An outrigger props up the boom on the front of a towed seabed sled. It is a 76.2 mm square hollow section, with a 4.8 mm wall and corners rounded to 9.6 mm, that rises forward at 15 degrees, and it ends short of the cross tube that must carry it. Your part joins the two, one on each flank of each outrigger.

Datum is the cross tube's axis; the tube is 355.6 mm in diameter. The outrigger's end is centred 165 mm ahead of it and 112 mm above. The boom presses down with 4.5 kN on each outrigger, 990 mm ahead of the datum. Everything is welded and lives in seawater. Make four a year.

The outrigger's end doesn't touch the tube, so the pair of gussets must carry the whole moment across the gap. Each is a flat plate of 9.5 mm S355, laser-cut, its edges ground, and painted after welding.

The seat follows the tube's radius over 60 degrees, from 2 to 62 degrees above level. That gives 186 mm of weld and a section about 193 mm deep. At this root the moment is about 4 kNm; two plates have 118,000 mm³, so they see some 35 MPa.

From there the plate tapers along the outrigger and ends 240 mm from its end face. The tip is 44 mm high on a 76.2 mm flank, which leaves 16 mm above and below. Of that, 6.5 mm is flat, enough for a 5 mm fillet round the tip. Only the last 18 mm of the lower edge and 36 mm of the upper lie over flat metal, too little to carry the moment. Behind them the plate reaches past the section's rounded corners, so the weld must run on in the groove between plate and corner, above and below, to the outrigger's end face.

CAD program (CadQuery, mm):

```python
"""Outrigger gusset."""

from math import atan2, cos, degrees, hypot, radians, sin
import cadquery as cq


def sind(angle):
    return sin(radians(angle))


def cosd(angle):
    return cos(radians(angle))


def polar(r, angle, about=(0, 0)):
    return about[0] + r * cosd(angle), about[1] + r * sind(angle)


def turned(point, angle, about=(0, 0)):
    """A point of a frame that is turned by angle and has its origin at about."""
    return polar(hypot(*point), degrees(atan2(point[1], point[0])) + angle, about)


T10 = 9.53
EDGE_BREAK = 0.5  # ground on cut pieces too large for the tumbler, for hands, cables and paint
AXIS_Z = 1110
FRONT = 1635
TUBE_D = 355.6
TUBE_R = TUBE_D / 2
OUTRIGGER_AT = (1800, 1222)
OUTRIGGER_PITCH = 15
OUTRIGGER_GUSSET, OUTRIGGER_WRAP = 240, (2, 62)


def on_outrigger(along, up):
    return turned((along, up), OUTRIGGER_PITCH, OUTRIGGER_AT)


low, high = ((x - FRONT, z - AXIS_Z) for x, z in (on_outrigger(OUTRIGGER_GUSSET, up) for up in (-22, 22)))
gusset = (
    cq.Workplane("XY")
    .moveTo(*polar(TUBE_R, OUTRIGGER_WRAP[0]))
    .lineTo(*polar(TUBE_R + 15, OUTRIGGER_WRAP[0]))
    .lineTo(*low)
    .lineTo(*high)
    .lineTo(*polar(TUBE_R + 15, OUTRIGGER_WRAP[1]))
    .lineTo(*polar(TUBE_R, OUTRIGGER_WRAP[1]))
    .threePointArc(polar(TUBE_R, sum(OUTRIGGER_WRAP) / 2), polar(TUBE_R, OUTRIGGER_WRAP[0]))
    .close()
    .extrude(T10 / 2, both=True)
    .faces("<Z or >Z")
    .edges()
    .chamfer(EDGE_BREAK)
)

result = gusset
```
